Left arm housing: it joins a small humanoid's shoulder and elbow servos. 60 a year.

Measure from the shoulder pitch shaft, in mm: x outward, y back, z up.

- Shoulder servo: shaft along x, case from z 10.1 to −35.1, 24.7 wide, screw faces at x ±15.5. It drives a bracket on the inner side, so it must go in from there. Outer M2 threads: y ±10.25, z −8.3 and −32.75. Its two plugs face outward, 13.7 below the shaft. On that face a bearing collar 11.8 across stands 0.65 proud, a cover below the plugs 1.25, and the 5.9 shaft ends at x 18.
- A separate plate covers its inner face from z −5.8 to −54.
- Elbow servo: shaft along y at z −90, case rising to z −54.9, screw faces at y ±15.5, M2 threads at x ±10.25, z −81.7 and −61 (rear −57.25). Its discs are 20 across, covers 14 wide stand up to 2 proud of both screw faces, and its plugs face back at z −76.3. The forearm's cheeks turn 90 degrees each way, outside y ±18.75. Lugs on them reach in to y ±16.25 and up to z −85.7. The forearm's body between them stays 13.75 from the shaft and, turned outward, comes up to z −74.5.
- A 3.5 mm cable (the program's trunk) comes down the back and flexes above z −8 and below z −53. Its splice, 6.5 wide, 13 long and 4.5 thick, lies on the back at x 1.5, z −24.

Either can stall at 4.9 N·m.

Two servos with crossed shafts have to become one stiff link. I use a box, 36 mm deep with 2.5 mm outer walls and open on the inner side, so that the shoulder servo slides in from there. It is a PETG filament print with its outer wall on the bed, so the layers run along the arm.

Beside the shoulder servo the front and back walls thicken to 5.35 mm and close round the case. If the outer wall's four screws took a full stall alone, each would carry 4.9 / (4 × 0.016) = 77 N, or 15 MPa on 2 × 2.5 mm.

The elbow servo enters from below between two prongs that end 5.8 mm above its shaft. They stand at ±18 mm, so the forearm's cheeks pass them with 0.75 mm to spare. The cheeks also pass over the screws beside the shaft. These sit on 1.25 mm of wall, so a 1.6 mm pan head stands to 15.5 + 1.25 + 1.6 = 18.35 mm and clears by only 0.4 mm. The rear prong is drawn 0.2 mm off the case, so until its screws pull it in, their heads stand to 18.55 mm and clear by only 0.2 mm: no taller head will do.

A window in the outer wall opens onto the plugs. On the back, two saddles with tie slots hold the cable where it starts to flex. Tapered windows lighten the front and back.

The part in FreeCAD (millimetres):

```python
"""Left upper arm."""

import math

import FreeCAD as App
import Part
from FreeCAD import Vector

UPPER_ARM = 90
SERVO_HALF = 12.35
SERVO_NOSE = 10.1
SERVO_TAIL = 35.1
FACE, DISC_FACE = 15.5, 18.75  # from the middle to the screw faces, and to the outside of the discs
SHAFT_D = 5.9
GEAR, BACK = 1, -1
HOLE_X = 10.25
NEAR = 8.3
FAR = {GEAR: 29, BACK: 32.75}
STRIP_HALF = 7
FIT = 0.3
EDGE = 0.75
LEAD_IN = 0.4
SOFT = 0.5
PLATE = 2.5
CHEEK = 3
CLAMP, FORK = FACE + PLATE, DISC_FACE + CHEEK
FACE_PLAY = 0.2  # behind a servo in a one-piece pocket; the case screws spring the prongs in by it
M2_FIT = 2.1
PRONG_HALF, PRONG_TIP, DISC_ROOM = 13, 5.8, 10.9
SEAT, SEAT_HALF, SEAT_L = 1.25, 13.2, 5  # sunk case screws, which a cheek passes over
WINDOW_HALF, WINDOW_FROM, WINDOW_TO = 9, 11.3, 29.5  # over the sockets and the rear cover
SPLICE = (6.5, 13, 4.5)
SPLICE_SINK = 0.5
TIE_BAR, TIE_SLOT, TIE_DEPTH, SADDLE = 3, (3, 3.2), 4.2, (12.5, 7)
ROOF_IN, ROOF_OUT, ARM_BEND, ARM_WAIST, ARM_HEM = 19.5, 12.25, 39, 54, 74
ARM_WINDOWS = [[(-11, -33.5, 1), (6.5, -33.5, 1), (6.5, -38, 1), (-10, -43, 1)],
               [(-7.5, -47, 1), (6.5, -42.5, 1), (6.5, -50.5, 1), (-7.5, -50.5, 1)]]
ROOF_SEAM = (2, 0.6)  # how far under the roof, and how wide
ARM_LANE = 1.5  # the trunk runs down the arm's back; from here it moves over to cross the elbow on its axis, and so bends alike both ways
ARM_GRIP, BOSS_HOLE, EXIT_HALF, EXIT_END = 32, 8, 5, 41


def plane(origin, x_dir, z_dir):
    """A placement with its x and z along the given directions."""
    x_dir, z_dir = Vector(*x_dir), Vector(*z_dir)
    return App.Placement(Vector(*origin), App.Rotation(x_dir, z_dir.cross(x_dir), z_dir, "ZXY"))


FRONT = plane((0, 0, 0), (1, 0, 0), (0, -1, 0))
SIDE = plane((0, 0, 0), (0, 1, 0), (1, 0, 0))


def servo_seat(origin, gear, nose):
    return plane(origin, Vector(*nose).cross(Vector(*gear)), gear)


ARM_SEAT = servo_seat((0, 0, 0), (-1, 0, 0), (0, 0, 1))
ELBOW_SEAT = servo_seat((0, 0, -UPPER_ARM), (0, -1, 0), (0, 0, -1))


def lane(origin, normal, way, lift=0):
    """A plane that a trunk lies on, running along its y to the limb's end; lifted about its x."""
    return servo_seat(origin, normal, way) * App.Placement(Vector(), App.Rotation(Vector(1, 0, 0), lift))


SPLICE_SEATS = {
    "upper arm": lane((ARM_LANE, CLAMP, -24), (0, 1, 0), (0, 0, -1)),
}
TIE_SEATS = {
    "arm top": lane((ARM_LANE, CLAMP + 3.3, -8.5), (0, 1, 0), (0, 0, -1), lift=-35),
    "arm foot": lane((0, CLAMP + 3.5, -53.2), (0, 1, 0), (0, 0, -1), lift=10),
}


def outline(corners):
    """A face through corners: (u, v) is sharp, (u, v, r) is rounded."""
    points = [Vector(corner[0], corner[1], 0) for corner in corners]
    edges, ends = [], []
    for k, corner in enumerate(corners):
        point = points[k]
        r = corner[2] if len(corner) == 3 else 0
        if not r:
            ends.append((point, point))
            continue
        before = (points[k - 1] - point).normalize()
        after = (points[(k + 1) % len(points)] - point).normalize()
        half = before.getAngle(after) / 2
        inward = (before + after).normalize()
        start = point + before * (r / math.tan(half))
        end = point + after * (r / math.tan(half))
        edges.append(Part.Arc(start, point + inward * (r / math.sin(half) - r), end).toShape())
        ends.append((start, end))
    for k in range(len(ends)):
        edges.append(Part.LineSegment(ends[k - 1][1], ends[k][0]).toShape())
    return Part.Face(Part.Wire(Part.sortEdges(edges)[0]))


def rect(u0, u1, v0, v1, r=0):
    return [(u0, v0, r), (u1, v0, r), (u1, v1, r), (u0, v1, r)]


def centred(size, r=0, at=(0, 0)):
    return rect(at[0] - size[0] / 2, at[0] + size[0] / 2, at[1] - size[1] / 2, at[1] + size[1] / 2, r)


def prism(seat, corners, start, end):
    """Extrudes an outline between two heights over its plane."""
    low, high = sorted((start, end))
    face = outline(corners).translated(Vector(0, 0, low))
    return face.extrude(Vector(0, 0, high - low)).transformed(seat.toMatrix())


def rounds(seat, centres, d, start, end):
    """Bosses or holes between two heights over a plane."""
    low, high = sorted((start, end))
    return [Part.makeCylinder(d / 2, high - low, Vector(x, y, low)).transformed(seat.toMatrix()) for x, y in centres]


def case_holes(side):
    return [(x, -y) for y in (NEAR, FAR[side]) for x in (-HOLE_X, HOLE_X)]


def servo_window(seat, side, top):
    """Room for a servo's disc and for the raised middle of that face, from the face up to top."""
    end = SERVO_TAIL + FIT if side == GEAR else WINDOW_TO
    cuts = rounds(seat, [(0, 0)], 2 * DISC_ROOM, side * FACE, side * top)
    cuts.append(prism(seat, rect(-STRIP_HALF - FIT, STRIP_HALF + FIT, -end, 0), side * FACE, side * top))
    if side == BACK:
        cuts.append(prism(seat, rect(-WINDOW_HALF, WINDOW_HALF, -end, -WINDOW_FROM, 0.8), -FACE, -top))
    return cuts


def face_at(side, play):
    return FACE + (play if side == BACK else 0)


def servo_screw_holes(seat, side, top, play=0):
    """Four case screw holes. The seats beside the disc are stepped down, and the prongs lead the servo in."""
    face = face_at(side, play)
    ramp = [(-PRONG_TIP, side * face), (-PRONG_TIP - LEAD_IN, side * face), (-PRONG_TIP, side * (face + LEAD_IN))]
    cuts = [prism(seat * SIDE, ramp, -SEAT_HALF, SEAT_HALF)]
    cuts += rounds(seat, case_holes(side), M2_FIT, side * FACE, side * top)
    cuts.append(prism(seat, rect(-SEAT_HALF, SEAT_HALF, -NEAR - SEAT_L / 2, 0), side * (face + SEAT), side * top))
    return cuts


def tie_slots(seat):
    """Two slots and a passage under the bar between them, for a cable tie."""
    cuts = [prism(seat, centred((TIE_BAR + 2 * TIE_SLOT[0], TIE_SLOT[1])), -TIE_DEPTH, -PLATE)]
    for way in (-1, 1):
        cuts.append(prism(seat, centred(TIE_SLOT, at=(way * (TIE_BAR + TIE_SLOT[0]) / 2, 0)), -PLATE, 0))
    return cuts


def splice_bed(seat):
    return prism(seat, centred([size + 2 * FIT for size in SPLICE[:2]], 1), -SPLICE_SINK, 0)


def make_left_upper_arm():
    tip = PRONG_TIP - UPPER_ARM
    shape = [(-CLAMP, ROOF_IN, 1.5), (-CLAMP, -ARM_BEND), (-PRONG_HALF, -ARM_WAIST), (-PRONG_HALF, tip), (PRONG_HALF, tip), (PRONG_HALF, -ARM_HEM), (CLAMP, -ARM_HEM), (CLAMP, ROOF_OUT, 1.5)]
    arm = prism(FRONT, shape, -CLAMP, CLAMP)
    arm = arm.makeChamfer(EDGE, [e for e in arm.Edges if abs(e.CenterOfMass.y) > CLAMP - 0.01 and e.CenterOfMass.z > -ARM_BEND])
    cuts = []
    under, width = ROOF_SEAM
    for side in (GEAR, BACK):  # the seam under the roof
        cuts.append(prism(FRONT, [(-CLAMP, ROOF_IN - under), (CLAMP, ROOF_OUT - under), (CLAMP, ROOF_OUT - under - width), (-CLAMP, ROOF_IN - under - width)], side * (CLAMP - SOFT), side * CLAMP))
    for place in ("arm top", "arm foot"):  # saddles aim the trunk: up and back into the shoulder's loop, and over the elbow's screws
        arm = arm.fuse(prism(TIE_SEATS[place], centred(SADDLE), -SADDLE[1], 0)).removeSplitter()
        cuts += tie_slots(TIE_SEATS[place])
    cuts.append(prism(FRONT, [(-FORK, -ARM_GRIP), (-FORK, tip), (FACE, tip), (FACE, -ARM_HEM), (SERVO_HALF + FIT, -ARM_HEM), (SERVO_HALF + FIT, -ARM_WAIST), (FACE, -ARM_WAIST + 3), (FACE, -ARM_GRIP)], -FACE, FACE))
    cuts.append(prism(SIDE, rect(-FACE, FACE, -ARM_GRIP, ROOF_IN - 3), -FORK, FIT - FACE))  # for the side plate and the fork
    cuts.append(prism(ARM_SEAT, rect(-SERVO_HALF - FIT, SERVO_HALF + FIT, -SERVO_TAIL - FIT, SERVO_NOSE + FIT), -FACE, FACE))  # grips the shoulder pitch servo
    for window in ARM_WINDOWS:
        cuts.append(prism(FRONT, window, -CLAMP, CLAMP))
    cuts.append(prism(ELBOW_SEAT, rect(-FORK, SERVO_HALF + FIT, -SERVO_TAIL - FIT, 0), -FACE - FACE_PLAY, -FACE))
    for side in (GEAR, BACK):
        cuts += servo_window(ELBOW_SEAT, side, CLAMP)
        cuts += servo_screw_holes(ELBOW_SEAT, side, CLAMP, play=FACE_PLAY)
    cuts.append(splice_bed(SPLICE_SEATS["upper arm"]))
    cuts += rounds(ARM_SEAT, [(0, 0)], BOSS_HOLE, -CLAMP, -FACE)
    cuts += rounds(ARM_SEAT, [(0, 0)], 2 * (SHAFT_D + FIT), -FACE - 1, -FACE)  # for the bearing collar
    cuts.append(prism(ARM_SEAT, rect(-WINDOW_HALF, WINDOW_HALF, -WINDOW_TO, -WINDOW_FROM, 0.8), -CLAMP, -FACE))
    cuts.append(prism(ARM_SEAT, rect(-EXIT_HALF, EXIT_HALF, -EXIT_END, -WINDOW_FROM, 1), -CLAMP, -FACE))
    cuts += rounds(ARM_SEAT, case_holes(BACK), M2_FIT, -CLAMP, -FACE)
    for tool in cuts:
        arm = arm.cut(tool)
    return arm.removeSplitter()


result = make_left_upper_arm()
Part.show(result)
```
